A powered wheelchair's leg-lift actuator pushes against a crosspiece between two 10 mm side plates, whose inner faces are 388 mm apart. Each plate offers two 9 mm holes, 20 mm apart, one above the other. Midway between the plates, the actuator's fork sits with its base 10 mm ahead of the line of those holes; the base has two M6 threads, 18 mm apart, also one above the other. A stalled actuator pushes or pulls fore and aft with 3.5 kN. The plates are already joined when this piece goes in from above, and nothing may stick out of its ends. Five are needed a year, for indoor use.

The piece is a beam loaded in the middle. At five a year I saw it from 40 x 20 mm 6061-T6 flat bar and mill only the ends. At the full 388 mm it has no play between the fixed plates and can jam on its way down. So I mill it to 387.85 mm, held to 0.05 mm either way, which leaves 0.1 to 0.2 mm of play; the end screws then draw the plates onto it.

The 20 mm thickness puts the front face 10 mm ahead of the end holes, where the fork needs it. Two 6.6 mm holes take the fork's screws from behind. They lie in one section and leave 26.8 mm of width, or 1,787 mm³. Even with ends free to turn, 3,500 x 388 / 4 = 340 N m gives 190 MPa there, below the roughly 240 MPa at which 6061-T6 yields. The screwed ends lower it.

Each end has two M8 threads, 19 mm deep. I leave out dowels: standing out of the ends, they would stop the bar dropping between fixed plates.

The part in build123d (millimetres):

```python
"""Anchor bar. Has no dowels, so that it drops between plates that are already joined.

The origin is the bar's middle; x is up, y forward and z across the chair.
"""

import math
from build123d import *

def toward(point, length, angle):
    """The place on a face that lies length away from point, at an angle from the face's own x toward its y."""
    return point[0] + length * math.cos(math.radians(angle)), point[1] + length * math.sin(math.radians(angle))


def either_side(point, pitch, angle):
    return [toward(point, way * pitch / 2, angle) for way in (-1, 1)]


PLATE = 10
CLEAR = {3: 3.4, 4: 4.5, 5: 5.5, 6: 6.6, 8: 9}  # clearance holes, ISO 273 medium
PITCH = {3: 0.5, 4: 0.7, 5: 0.8, 6: 1, 8: 1.25, 10: 1.5, 12: 1.75, 16: 2}
CLEVIS_PITCH = 18
CHASSIS_Y = 194  # from the middle to each side plate's inner face
DROP_PLAY = 0.15  # between bar and plates, so that it drops in; hold the length to 0.05 either way
BAR_WIDTH, BAR_THICK, BAR_PITCH = 40, 20, 20  # cross bars and their end screws
DOWEL_D, DOWEL_LENGTH = 5, 20
DOWN = (Align.CENTER, Align.CENTER, Align.MAX)


def face_at(origin, normal):
    """A face square to a main axis. Its own x is the piece's x, or the piece's y on a face that looks along x."""
    return Plane(origin, x_dir=(0, 1, 0) if normal[0] else (1, 0, 0), z_dir=normal)


def holes(face, places, diameter, depth=None):
    """Plain holes into a face, through if no depth is given."""
    with Locations(face), Locations(*places):
        if depth:
            Cylinder(diameter / 2, depth, align=DOWN, mode=Mode.SUBTRACT)
        else:
            Hole(diameter / 2)


def tapped(face, places, thread, depth):
    """Blind threads, drilled three pitches deeper."""
    holes(face, places, thread, depth)
    holes(face, places, round(thread - PITCH[thread] + 0.01, 1), depth + 3 * PITCH[thread])


CLEVIS_HOLES = either_side((0, 0), CLEVIS_PITCH, 0)
length = 2 * CHASSIS_Y - DROP_PLAY
plain = [(CLEAR[6], CLEVIS_HOLES)]
threaded = ()
width = BAR_WIDTH
thick = BAR_THICK
end = (8, BAR_PITCH, 19)
dowels = ()

with BuildPart() as bar:
    Box(width, thick, length)
    for way in (-1, 1):
        face = face_at((0, 0, way * length / 2), (0, 0, way))
        tapped(face, either_side((0, 0), end[1], 0), end[0], end[2])
        if dowels:
            holes(face, dowels, DOWEL_D, DOWEL_LENGTH - PLATE + 3)
    for diameter, places in (*plain, *threaded):
        holes(Plane.XZ.offset(thick / 2), places, diameter)

result = bar.part
```
